- One of two blocks that hang a spray pump's mounting plate from a cross tube between a helicopter's skids.
- Tube: aluminium, 12 mm outside, level; its axis is the datum. Nothing may pierce it.
- Plate: 3 mm thick, its top 10 mm below the axis, with 4.5 mm holes 14 mm either side of the axis, in two rows 110 mm apart along the tube, one for each block. The M4 screws reach 7 mm above the plate.
- Pump, plate and fittings weigh about 0.6 kg; at 2 g each block carries 6 N.
- The pump vibrates, and the plate comes off for service.
- Splashed with crop chemicals.
- Two for each aircraft, 400 a year.

The load is tiny, so the screws and the bore set the size. The block is 40 x 20 mm and 10 mm long along the tube, milled from 6061-T6.

Its 12.1 mm bore slides over the tube and is bonded there. That leaves the tube whole and needs no slit or clamp screw. The bond covers π x 12 x 10 = 377 mm², so 6 N is nothing to it. Both blocks must be lined up on a flat plate while the adhesive sets, or the pump plate will twist. Their middles must also be held 110 mm apart, as the plate's holes forgive only 0.5 mm.

Two M4 threads, 8.5 mm deep, open in the flat underside, so the plate can come off without touching the bond. They stand 6 mm clear of the bore. Above and below the bore there is 4 mm of wall.

CAD program (CadQuery, mm):

```python
"""Pump hanger, drawn with the tube's axis along z; y points up, away from the pump plate."""

import cadquery as cq

SIDES = (1, -1)  # ahead of the tube, behind it
PITCH = {3: 0.5, 4: 0.7, 5: 0.8, 6: 1.0}  # ISO 261 coarse threads
SIDE_THREAD = 8.5
ARM_D = 12
PUMP_HANGER_SCREWS = 28
PUMP_HANGER_H = 20


def tapped(plane, size, points, depth):
    """A blind thread, drilled three pitches deeper."""
    thread = plane.pushPoints(points).hole(size, depth)
    drill = thread.copyWorkplane(plane).pushPoints(points)
    return drill.hole(size - PITCH[size], depth + 3 * PITCH[size])


part = (
    cq.Workplane("XY")
    .box(PUMP_HANGER_SCREWS + 12, PUMP_HANGER_H, 10)
    .edges("|Z")
    .fillet(3)
    .faces(">Z")
    .workplane(origin=(0, 0, 0))
    .hole(ARM_D + 0.1)
)

result = tapped(
    part.faces("<Y").workplane(origin=(0, 0, 0)),
    4,
    [(side * PUMP_HANGER_SCREWS / 2, 0) for side in SIDES],
    SIDE_THREAD,
)
```
